- One blade of a two-blade folding propeller that turns anticlockwise, seen from the side toward which it lifts.
- It swings on a steel sleeve of 6.97 mm, 15 mm from the shaft. The other blade's pivot is 30 mm away from this one.
- The space along the sleeve is 8.5 mm, of which two 14 mm washers take 1 mm each and a wave spring 0.5 mm.
- The next rotor's shaft is 506 mm away and carries an equal propeller; the tips must stay at least 15 mm apart.
- Duty: a pair lifts 16 N at 3,600 rpm for half an hour, and 37 N at 5,500 rpm for seconds.
- Rain, dust, -20 to 50 °C.
- 2,000 a year, all alike in weight and balance.

Equal blades in this number mean moulding, and the pull of rotation asks for a stiff, strong plastic: PA6-GF30.

The tip lies 241 mm from the shaft, which leaves 24 mm to the next propeller. Seen from above, the blade is widest, 45 mm, at a radius of 64 mm. Pitch falls from 20° there to 7° at the tip, because the outer part moves faster. Thickness falls from about 5 to 1.2 mm, which keeps mass near the hub.

The eye is 6 mm thick to fill the space between the washers and 21 mm across, so two eyes leave 9 mm between them. Its 7.2 mm hole turns freely on the sleeve. An estimated pull of 860 N over (21 - 7.2) x 6 mm gives 10 MPa.

The neck is the weak spot. At peak, 18.5 N acting about 150 mm out bends a 17 x 5.2 mm section to some 40 MPa, and the pull adds about 11. A spin test must confirm this.

The model, in build123d:

```python
"""CCW blade. The origin is the pivot; it lifts toward +z when it turns anticlockwise."""

import math
from build123d import *

SIDES = (-1, 1)  # left, right
BLADE_PIVOT = 15
EYE_R = 10.5
EYE_T = 6
WASHER_T = 1
PIVOT_D = 7
BLADE_WASHER_D = 14
BLADE_ROWS = [(19, 8, -8, 5.4, 0), (27, 8.5, -8.5, 5.2, 5), (38, 11, -15, 4.8, 15), (50, 14, -26, 4.3, 20), (64, 15, -30, 4.0, 20),
              (90, 14.5, -28, 3.7, 16), (125, 13, -24, 3.2, 12), (160, 11.5, -20, 2.7, 10), (195, 10, -16, 2.2, 8),
              (218, 8.5, -14, 1.9, 7), (231, 3, -14, 1.6, 7), (241, -9, -15, 1.2, 7)]
BLADE_EDGE = 0.8


def tan(degrees):
    return math.tan(math.radians(degrees))


def station(x):
    """Sketch coordinates are y and z."""
    return Plane.YZ.offset(x)


def lofted(plane, sections, ruled=True):
    """A loft through (place, sketch) pairs."""
    return Solid.make_loft([(plane(place) * face).outer_wire() for place, face in sections], ruled)


def peg(at, way, diameter, length, draft=0.0):
    """A boss or a hole from a point along a way; draft widens it as it goes."""
    plane = Plane(Vector(at), z_dir=Vector(way))
    if draft:
        return Solid.make_cone(diameter / 2, diameter / 2 + length * tan(draft), length, plane)
    return Solid.make_cylinder(diameter / 2, length, plane)


def cut(shapes):
    add(shapes, mode=Mode.SUBTRACT)


DOWN = (0, 0, -1)


def blade_line(row, share):
    """y and z of the camber line, from the leading edge (0) to the trailing edge (1)."""
    radius, lead, trail, _, pitch = row
    y = lead + (trail - lead) * share
    return y, y * tan(pitch) + (lead - trail) * 0.12 * share * (1 - share) * (radius > 30)


def blade_section(row):
    shares = (0, 0.04, 0.14, 0.32, 0.55, 0.8, 1)
    fullness = (0, 0.45, 0.82, 1, 0.82, 0.4, 0) if row[0] > 30 else (0, 0.45, 0.85, 1, 1, 0.85, 0)
    faces = [[(y, z + s * (BLADE_EDGE + (row[3] - BLADE_EDGE) * full) / 2) for (y, z), full in zip((blade_line(row, k) for k in shares), fullness)] for s in SIDES]
    with BuildSketch() as section:
        with BuildLine():
            for face in faces:
                add(Edge.make_spline([Vector(*p) for p in face], parameters=[k ** 0.8 for k in shares]))
            for end in (0, -1):
                Line(faces[0][end], faces[1][end])
        make_face()
    return section.face()


with BuildPart() as blade:
    add(lofted(station, [(row[0] - BLADE_PIVOT, blade_section(row)) for row in BLADE_ROWS], ruled=False))
    Cylinder(EYE_R, EYE_T)
    Hole(PIVOT_D / 2 + 0.1)
    cut(peg((0, 0, -EYE_T / 2), DOWN, BLADE_WASHER_D + 1, WASHER_T, -45))

result = blade.part
```
